We need a beam that carries both tail castors of a small robot and rocks 4° each way about a fore-and-aft pivot, so that all wheels stay on the floor. Measure from the pivot's axis at mid-beam.

Two flanged bushes, 12 mm outside and 6 mm long under 2 mm flanges, go in from either end of the pivot. The brackets' faces are 22.5 mm apart. Each castor has an M8 x 15 stem, 96.5 mm to the side, and seats 10 mm below the axis. A rubber buffer with an M4 x 8 stud stands 76 mm out on each side, its foot 10 mm above the axis. The beam leaves the chassis through windows 41 mm wide that end 17 mm above the axis.

In use each castor pushes up with 32 N. Driven against a 10 mm sill, one castor can take 72 N fore and aft, 53 mm below the axis. Sills hit at speed load it harder. Indoor use, 200 a year.

The threads, the bush bore and the castor seats must stay true to each other, so I mill the beam from one block of 6061-T6: profile and threads from above, bore and slots from the side.

It is 12 mm wide and 20 mm high. That puts the castor seats 10 mm below the axis and leaves 4 mm above and below the 12 mm bore. At the pivot it widens to 18 mm; with two 2 mm flanges that makes 22 mm, so it floats 0.5 mm between the brackets. Round ends of 20 mm surround the M8 threads. The buffer threads are 10 mm deep.

Two side slots, 42 x 10 mm, save about 26 g and leave two 12 x 5 mm bands. The 72 N shove bends these sideways at 72 x 70.5 / 240 = 21 MPa, and the twist adds about 34 MPa. Yield is about 240 MPa. Strikes at speed are to be tested, and the slots are where I would look first.

The model, in FreeCAD:

```python
"""Swing arm."""

import math
import FreeCAD as App
import Part
from FreeCAD import Vector

LEFT, RIGHT = -1, 1
SIDES = (LEFT, RIGHT)
FRONT, REAR = -1, 1
M4 = 4
M8 = 8
M4_CORE = 3.3
SWIVEL_Y = 96.5
ARM_W = 12
ARM_H, ARM_END_D, ARM_HUB_W, ARM_HUB_L, ARM_BLEND = 20, 20, 18, 26, 6
ARM_SLOT_Y, ARM_SLOT_L, ARM_SLOT_W = 42, 42, 10
BUSH_D = 12
BUFFER_Y = 76
BUFFER_THREAD_L = 10
BUFFER_HOLE_L = 13


def arm_plan():
    z = -ARM_H / 2
    flare = (ARM_HUB_W - ARM_W) / 2
    # where the flanks run into the round ends
    end_y = SWIVEL_Y - math.sqrt((ARM_END_D / 2) ** 2 - (ARM_W / 2) ** 2)
    tip_y = SWIVEL_Y + ARM_END_D / 2
    half = [
        Vector(ARM_W / 2, -end_y, z),
        Vector(ARM_W / 2, -ARM_HUB_L / 2 - flare, z),
        Vector(ARM_HUB_W / 2, -ARM_HUB_L / 2, z),
        Vector(ARM_HUB_W / 2, ARM_HUB_L / 2, z),
        Vector(ARM_W / 2, ARM_HUB_L / 2 + flare, z),
        Vector(ARM_W / 2, end_y, z),
    ]
    other = [Vector(-p.x, -p.y, z) for p in half]
    edges = Part.makePolygon(half).Edges
    edges.append(Part.Arc(half[-1], Vector(0, tip_y, z), other[0]).toShape())
    edges += Part.makePolygon(other).Edges
    edges.append(Part.Arc(other[-1], Vector(0, -tip_y, z), half[0]).toShape())
    return Part.Face(Part.Wire(edges))


def upright_edges(shape, x):
    """The full-height vertical edges at x and -x."""
    return [
        e for e in shape.Edges
        if abs(e.BoundBox.ZLength - ARM_H) < 1e-3
        and abs(e.CenterOfMass.z) < 1e-3
        and abs(abs(e.CenterOfMass.x) - x) < 1e-3
    ]


def slot(y):
    """A slot along Y, right through the arm in X."""
    x, r = -ARM_HUB_W / 2, ARM_SLOT_W / 2
    reach = ARM_SLOT_L / 2
    a, b = Vector(x, y - reach + r, -r), Vector(x, y + reach - r, -r)
    c, d = Vector(x, y + reach - r, r), Vector(x, y - reach + r, r)
    wire = Part.Wire([
        Part.LineSegment(a, b).toShape(),
        Part.Arc(b, Vector(x, y + reach, 0), c).toShape(),
        Part.LineSegment(c, d).toShape(),
        Part.Arc(d, Vector(x, y - reach, 0), a).toShape(),
    ])
    return Part.Face(wire).extrude(Vector(ARM_HUB_W, 0, 0))


arm = arm_plan().extrude(Vector(0, 0, ARM_H))
arm = arm.makeFillet(2, upright_edges(arm, ARM_HUB_W / 2))
arm = arm.makeFillet(ARM_BLEND, upright_edges(arm, ARM_W / 2))

arm = arm.cut(Part.makeCylinder(BUSH_D / 2, 2 * ARM_HUB_W, Vector(-ARM_HUB_W, 0, 0), Vector(1, 0, 0)))
for s in SIDES:
    arm = arm.cut(slot(s * ARM_SLOT_Y))
for e in (FRONT, REAR):
    arm = arm.cut(Part.makeCone(BUSH_D / 2, BUSH_D / 2 + 0.4, 0.4, Vector(e * (ARM_HUB_W / 2 - 0.4), 0, 0), Vector(e, 0, 0)))

down = Vector(0, 0, -1)
for s in SIDES:
    arm = arm.cut(Part.makeCylinder(M8 / 2, ARM_H, Vector(0, s * SWIVEL_Y, ARM_H / 2), down))
for s in SIDES:
    top = Vector(0, s * BUFFER_Y, ARM_H / 2)
    arm = arm.cut(Part.makeCylinder(M4 / 2, BUFFER_THREAD_L, top, down))
    arm = arm.cut(Part.makeCylinder(M4_CORE / 2, BUFFER_HOLE_L, top, down))

result = arm
Part.show(result)
```
